Two M12 proximity switches report the ends of a robot's lift by reading the steel head of a pin, and this bracket holds them. From the top of a machined pad on the chassis and the robot's centre plane, the head's face stands 192 mm out and rises from 22 to 82 mm; the switches need 2 mm of air before it, are 42 mm long and are clamped by 18 mm nuts on both sides; moving rods, which pass here more than 100 mm above the pad, come out to 198 mm, and the pad offers M4 threads at 250 and 266 mm. Five hundred a year are needed, for dry indoor use with light vibration.

An angle with four holes is all this asks, so I take 2 mm galvanised sheet, laser cut and bent once. The cut edges need no coat indoors.

The upright stands with its inner face 212 mm out, 14 mm clear of the moving rods. The switches reach inward through it, below the rods, and their threads set the 2 mm of air, so the bracket itself needs no fine adjustment.

The two 12.4 mm holes lie 22 and 82 mm above the pad, 60 mm apart like the pin's end positions. Cutting them in one sheet fixes that distance. The upright ends at 96 mm, which leaves 14 mm above the upper hole's centre for its nut.

The foot points outward, away from the lift, and takes both screws in 4.5 mm holes where a key reaches them from above. The bracket is 24 mm wide, 3 mm more on each side than the nuts measure across their flats.

The part in CadQuery (millimetres):

```python
"""Switch bracket. z = 0 is the pad's top; x = 0 is the upright's inner face, 212 mm out from the robot's centre plane, and +X points inward.
PAD_Z and PIVOT_Z are heights above the floor."""

import cadquery as cq

PAD_Z = 34
STROKE = 60
PIVOT_Z = 86
THROW = STROKE / 2
SWITCH_Y, SWITCH_SCREW_YS = 212, (250, 266)
SHEET_T = 2
TIP_Z = PIVOT_Z - THROW

result = (
    cq.Workplane("XZ")
    .polyline([(-62, 0), (0, 0), (0, 96), (-SHEET_T, 96), (-SHEET_T, SHEET_T), (-62, SHEET_T)])
    .close()
    .extrude(24 / 2, both=True)
    .edges(cq.selectors.NearestToPointSelector((0, 0, 0)))
    .fillet(2 * SHEET_T)
    .edges(cq.selectors.NearestToPointSelector((-SHEET_T, 0, SHEET_T)))
    .fillet(SHEET_T)
    .copyWorkplane(cq.Workplane("XY"))
    .pushPoints([(SWITCH_Y - y, 0) for y in SWITCH_SCREW_YS])
    .circle(4.5 / 2)
    .cutBlind(SHEET_T)
    .copyWorkplane(cq.Workplane("YZ"))
    .pushPoints([(0, TIP_Z + z - PAD_Z) for z in (0, STROKE)])
    .circle(12.4 / 2)
    .cutBlind(-SHEET_T)
)
```
